We need 200,000 lower shells a year for a palm-sized quadcopter that stands on them; the datum is the ground at mid-body, x aft, y right, z up. The chassis meets the shell at z 12.25, with 3.1 mm screw bosses ending at z 11.65 at (-14.5, ±7.2) and z 11.05 at (28.2, ±16.2); rear arms, with roots 9.4 mm wide and undersides there at z 7.4, turn on 2.8 mm pins at (21.6, ±20.9), swing 120° outward from pointing forward, where their round pods, 14 mm across, lie at (-25.15, ±20.9), and carry a sprung V ridge that must hold them with 12 mN m at both ends. A 22.8 mm wide battery slides out aft, underside at z 11.15, its hook reaching down to z 9.8 at x 37; a Wi-Fi board lies at z 8.7 about (3, 0), with holes 23 mm apart lengthwise and a 5 mm lens facing down; camera brackets stand at z 11, (-26.8, ±9.7), and the camera's flat cable runs in over the front wall. The canopy's four 1.2 mm screws are driven from below, through the shell's floor, at (-19, ±7) and (34, ±7).

The shell must be light yet carry two hinges, so it is an ABS moulding with a 0.95 mm skin, and ribs and towers where loads enter. The core comes from above.

- Its underside lies at z 4, on four feet.
- An ear on each side has a 3.0 mm hole for the arm's pin. Two V notches, 0.55 mm deep, lie 4° past the ends of travel, so the ridge keeps pressing the arm on its stop.
- The open stop is a buttress that leans on the rear screw tower.
- Rails end at z 11.1, 0.05 mm under the battery. The rear wall is cut down to z 10.65, which gives the hook 0.85 mm of overlap.
- Two bosses carry the Wi-Fi board over a 5.3 mm window, and floor slots let air in.
- Two ledges in front carry the camera brackets, screwed from below, and stop the folded arms at their pods.

The model, in CadQuery:

```python
"""Belly."""

from math import acos, cos, radians, sin, tan
import cadquery as cq

WALL = 1.05
SKIN = 0.95
RIB = 1.05
DRAFT = 1.0
PLAY = 0.15  # a side, between mouldings
PILOT_D, CLEAR_D, HEAD_ROOM_D = 0.95, 1.4, 2.9
BOSS_D, TOWER_D, HEAD_SEAT, SPIGOT, TIP_ROOM = 3.1, 5.1, 1.0, 0.6, 0.6
SMALL_L = 4.0
SMALL_PILOT_D = 0.8
ROTOR_Y = 20.9
REAR_X, REAR_Z, REAR_OPEN = -25.15, 8.7, 120  # centre of the folded arm's pod, seam between the arm's halves, swing
ARM_HALF = 4.7
POD_R = 7.0
ROOT_TOP = 3.5
ROOT_BOTTOM = -1.3
PIVOT = {"front": (-52.8, 2.7), "rear": (-46.75, 0.0)}
PIN_D = 2.8
GAP_OVER, GAP_UNDER = 0.05, 0.25  # of a root in its fork, which the detent and the lift press upward
RIDGE_TO = 3.7
RIDGE_CREST = 0.3
RIDGE_FLANK = 50
NOTCH_DEPTH = 0.55
NOTCH_PAST = 4
TOWERS = [(-19.0, 7.0, 30.0), (34.0, 7.0, 28.0)]  # x, y, where the canopy's boss meets the chassis's tower
SEAM_Z = REAR_Z + ROOT_TOP + GAP_OVER
EAR_Z = REAR_Z + ROOT_BOTTOM - GAP_UNDER
EAR_BOTTOM = 4.6
BREAST_X = -24.3
BREAST_Y = 11.5
WAIST_X = 10.0
WAIST_Y = 13.6
TAIL_X = 38.1
TAIL_Y = 12.45
SHOULDER_PLAN = [(11.4, 13.1, 0), (20.8, 23.9, 3.5), (27.1, 23.9, 1.8), (34.3, 12.3, 0)]
BELLY_Z, FEET, FOOT_D = 4.0, [(-9.5, 7.2), (30.5, 7.2)], 2.6
JAW_X, JAW_Z, JAW_SLOPE = -29.6, 10.1, 0.66  # the belly's sloping front
LEDGE_Z, LEDGE_IN, LEDGE_TOP_X = 11.0, 7.8, -28.45  # the ledges under the camera's cheeks
BELLY_SCREWS = [(-14.5, 7.2, SPIGOT), (28.2, 16.2, 2 * SPIGOT)]  # x, y, how far the boss enters the tower
RAIL_X, RAIL_Y, SILL_Z = 14.0, 9.7, 11.1  # the battery's track
BELLY_VENTS, VENT_SLOT_W, VENT_SLOT_L = (-4.5, -1.5, 7.5, 10.5, 18.5, 21.5, 24.5, 27.5), 1.9, 17.5  # air for Wi-Fi module and cell
SLEEVE_X = -26.8
SLEEVE_Y = 9.7
PACK_W = 22.8
TRACK_Y = PACK_W / 2 + PLAY
LATCH_W = 13.0
LATCH_T = 1.4
WIFI_X = 3.0
WIFI_Z = 8.7
WIFI_T = 0.8
WIFI_HOLE_X = 11.5
FLOW_D = 5.0
REAR_PIVOT = (REAR_X - PIVOT["rear"][0], ROTOR_Y - PIVOT["rear"][1])


def lean(height, taper=DRAFT):
    return abs(height) * tan(radians(taper))


def toward(at, length, angle):
    return at[0] + length * cos(radians(angle)), at[1] + length * sin(radians(angle))


def both_sides(half):
    """A symmetric outline from its right half."""
    return [(x, -y, r) for x, y, r in half] + half[::-1]


def rectangle(x0, x1, y0, y1, r=0.0):
    return [(x0, y0, r), (x1, y0, r), (x1, y1, r), (x0, y1, r)]


def rim(corners, inset=0.0, z=0.0):
    """The convex outline through corners (x, y, radius) at height z, moved inward by inset."""
    points = [cq.Vector(x, y, 0) for x, y, _ in corners]
    plan = cq.Workplane("XY", origin=(0, 0, z))
    for k, (point, (_, _, r)) in enumerate(zip(points, corners)):
        come = (point - points[k - 1]).normalized()
        go = (points[(k + 1) % len(points)] - point).normalized()
        turn = acos(come.dot(go))
        inward = (go - come).normalized()
        point = point + inward * (inset / cos(turn / 2))
        r = max(r - inset, 0.25) if r else 0
        start = point - come * (r * tan(turn / 2))
        plan = plan.lineTo(start.x, start.y) if k else plan.moveTo(start.x, start.y)
        if r:
            middle = point + inward * (r * (1 / cos(turn / 2) - 1))
            end = point + go * (r * tan(turn / 2))
            plan = plan.threePointArc((middle.x, middle.y), (end.x, end.y))
    return plan.close()


def block(corners, z0, z1, inset=0.0, taper=DRAFT):
    """Extrudes an outline from z0 to z1; it narrows toward z1 by the taper."""
    return rim(corners, inset, z0).extrude(z1 - z0, taper=taper)


def across(points):
    """Extrudes a side view of (x, z) over the whole width."""
    return cq.Workplane("XZ").polyline(points).close().extrude(30, both=True)


def turned(profile, at=(0, 0)):
    """Revolves a profile of (radius, z) about the upright through at."""
    return cq.Workplane("XZ", origin=(at[0], at[1], 0)).polyline(profile).close().revolve(360, (0, 0, 0), (0, 1, 0))


def post(at, d, z0, z1, taper=DRAFT, tip=0.0):
    """A round boss of diameter d at z0, narrowing toward z1, where tip is its lead-in chamfer."""
    r, way = d / 2 - lean(z1 - z0, taper), 1 if z1 > z0 else -1
    end = [(r, z1 - way * tip), (r - tip, z1)] if tip else [(r, z1)]
    return turned([(0, z0), (d / 2, z0), *end, (0, z1)], at)


def bore(at, d, z0, z1, taper=0.0, mouth=0.0):
    """The tool for a hole that opens at z0, where mouth is its lead-in chamfer."""
    way = 1 if z1 > z0 else -1
    start = [(d / 2 + mouth, z0), (d / 2, z0 + way * mouth)] if mouth else [(d / 2, z0)]
    return turned([(0, z0), *start, (d / 2 - lean(z1 - z0, taper), z1), (0, z1)], at)


def screw_boss(body, at, z0, z1, depth, pilot=PILOT_D):
    """A boss whose free end at z0 takes a thread-forming screw; its foot is at z1."""
    body = body.union(post(at, BOSS_D - PILOT_D + pilot + 2 * lean(z1 - z0, 0.6), z1, z0, 0.6))
    return body.cut(bore(at, pilot, z0, z0 + (depth if z1 > z0 else -depth), mouth=0.2))


def screw_tower(body, at, outside, inside, top, spigot=0.0):
    """A hollow tower from a floor up to top, with a screw's head sunk in it from below; the other piece's boss enters it by the spigot."""
    seat = top - spigot - HEAD_SEAT
    body = (
        body.union(post(at, TOWER_D + 2 * lean(top - inside, 0.6), inside, top, 0.6))
        .cut(bore(at, HEAD_ROOM_D + 2 * lean(seat - outside, 0.6), outside, seat, 0.6))
        .cut(bore(at, CLEAR_D, seat, top))
    )
    if spigot:
        body = body.cut(bore(at, BOSS_D + PLAY, top, top - spigot, mouth=0.15))
    return body


def radial(at, z, angle):
    """A plane across the ray that leaves at toward angle; its y is up."""
    return cq.Plane(
        origin=(at[0], at[1], z),
        xDir=(*toward((0, 0), 1, angle + 90), 0),
        normal=(*toward((0, 0), 1, angle), 0),
    )


def vee(depth):
    """Section of the detent's ridge and of its notches."""
    root, tip = RIDGE_CREST / 2 + lean(depth, 90 - RIDGE_FLANK), RIDGE_CREST / 2
    return [(-root, 0), (-tip, -depth), (tip, -depth), (root, 0)]


def mirror_right_half(body):
    right = cq.Workplane("XY").box(200, 100, 100, centered=(True, False, True))
    return body.intersect(right).mirror("XZ", union=True)


def hinge_ear(body, at, top, bottom, folded, swing):
    """The hole for an arm's pin, and two V notches: each lies past its stop."""
    past = NOTCH_PAST if swing > 0 else -NOTCH_PAST
    body = body.cut(bore(at, PIN_D + 0.2, top, bottom, mouth=0.15))
    for angle in (folded - past, folded + swing + past):
        notch = cq.Workplane(radial(at, top, angle)).polyline(vee(NOTCH_DEPTH)).close().extrude(RIDGE_TO + 0.4)
        body = body.cut(notch)
    return body


DOOR_PLAN = both_sides([(TAIL_X - 3, TRACK_Y - 0.1, 0), (TAIL_X + 3, TRACK_Y + 0.5, 0)])  # flares, to lead the pack in
BELLY_PLAN = both_sides([(BREAST_X + 0.1, BREAST_Y - 0.05, 2.0), (WAIST_X + 2, WAIST_Y + 0.1, 30), (TAIL_X + 0.1, TAIL_Y + 0.1, 2.0)])


def under_jaw(lift=0.0):
    """Side view of what lies under the belly's sloping front."""
    z = lambda x: JAW_Z + lift - JAW_SLOPE * (x - JAW_X)
    return [(-32, z(-32)), (-32, z(-12)), (-12, z(-12))]


def belly_room(inset):
    return (
        block(BELLY_PLAN, SEAM_Z + 1, BELLY_Z + inset, inset + 0.02, 0.6)
        .faces("<Z").edges().chamfer(0.2)
        .cut(across(under_jaw(inset * 1.2)))
    )


def make_belly():
    floor, way = BELLY_Z + SKIN, 180 - REAR_OPEN
    flank = [toward(toward(REAR_PIVOT, ARM_HALF + out, way - 90), along, way) for out, along in ((0, 6), (0, 1.5), (2.2, -1), (4.2, 1), (4.2, 6))]

    # stop of the open arm: a buttress that leans on the screw's tower
    stop = block([(x, y, 0) for x, y in flank], EAR_BOTTOM + 0.5, SEAM_Z - 0.3, -0.04, 0.6)
    stop = stop.intersect(block(SHOULDER_PLAN, EAR_BOTTOM, SEAM_Z, 0.1, 0.6))

    tray = block(SHOULDER_PLAN, EAR_Z, EAR_BOTTOM + WALL, SKIN)
    tray = tray.cut(bore(REAR_PIVOT, 2 * RIDGE_TO + 1.0, EAR_Z, EAR_BOTTOM))

    ear = block(SHOULDER_PLAN, EAR_Z, EAR_BOTTOM).cut(tray)
    ear = hinge_ear(ear, REAR_PIVOT, EAR_Z, EAR_BOTTOM, 180, -REAR_OPEN).union(stop)

    # carries a camera cheek, and stops the folded rear pod
    ledge = block(rectangle(JAW_X - 1, BREAST_X + 0.8, LEDGE_IN, ROTOR_Y - POD_R), EAR_Z - 2, LEDGE_Z, -0.04, 0.8)
    ledge = ledge.cut(across([(JAW_X, JAW_Z), (LEDGE_TOP_X, LEDGE_Z), (-32, LEDGE_Z), (-32, JAW_Z)]))

    belly = (
        block(BELLY_PLAN, EAR_Z, BELLY_Z, taper=0.8)
        .faces("<Z").edges().chamfer(0.5)
        .union(block(BELLY_PLAN, EAR_Z, SEAM_Z, taper=0.8))
        .union(ear)
        .union(ledge)
        .cut(across(under_jaw()))
        .cut(belly_room(SKIN))
        .union(block(rectangle(RAIL_X, TAIL_X - 0.5, RAIL_Y - RIB / 2, RAIL_Y + RIB / 2), floor, SILL_Z, taper=0.6))
        .cut(block(DOOR_PLAN, SILL_Z, SEAM_Z, -PLAY, 0))
        .cut(block(rectangle(TAIL_X - 2, TAIL_X + 1, -LATCH_W / 2, LATCH_W / 2), SILL_Z + SKIN - LATCH_T, SILL_Z, -0.4, 0))  # way of the battery's latch
    )
    for (x, y, spigot), outside in zip(BELLY_SCREWS, (BELLY_Z, EAR_BOTTOM)):
        belly = screw_tower(belly, (x, y), outside, outside + 0.5, SEAM_Z, spigot)
    for x, y, _ in TOWERS:
        belly = belly.cut(bore((x, y), HEAD_ROOM_D, BELLY_Z, EAR_Z))  # way to the canopy's screws
    belly = (
        belly.cut(bore((SLEEVE_X, SLEEVE_Y), HEAD_ROOM_D, EAR_Z - 1, LEDGE_Z - HEAD_SEAT))
        .cut(block(rectangle(SLEEVE_X - 1.2, SLEEVE_X + 1.2, LEDGE_IN - 0.5, SLEEVE_Y), EAR_Z - 1, LEDGE_Z - HEAD_SEAT, taper=0))
        .cut(bore((SLEEVE_X, SLEEVE_Y), CLEAR_D, LEDGE_Z - HEAD_SEAT, LEDGE_Z))
    )
    for at in FEET:
        belly = belly.union(post(at, FOOT_D, BELLY_Z, 0, 5, tip=0.3))
    for x in BELLY_VENTS:
        belly = belly.cut(block(rectangle(x - VENT_SLOT_W / 2, x + VENT_SLOT_W / 2, -VENT_SLOT_L / 2, VENT_SLOT_L / 2, 0.8), BELLY_Z, floor, taper=0))
    belly = belly.cut(block(rectangle(BREAST_X - 1, BREAST_X + 2, -2.6, 2.6), SEAM_Z, SEAM_Z - 1.2, taper=0))  # way of the camera's flat cable
    belly = mirror_right_half(belly)
    for x in (-WIFI_HOLE_X, WIFI_HOLE_X):
        belly = screw_boss(belly, (WIFI_X + x, 0), WIFI_Z, floor, SMALL_L - WIFI_T + TIP_ROOM, pilot=SMALL_PILOT_D)
    return belly.cut(bore((WIFI_X, 0), FLOW_D + 2 * PLAY, floor, BELLY_Z, mouth=0.2))  # window of the optical flow lens


result = make_belly()
```
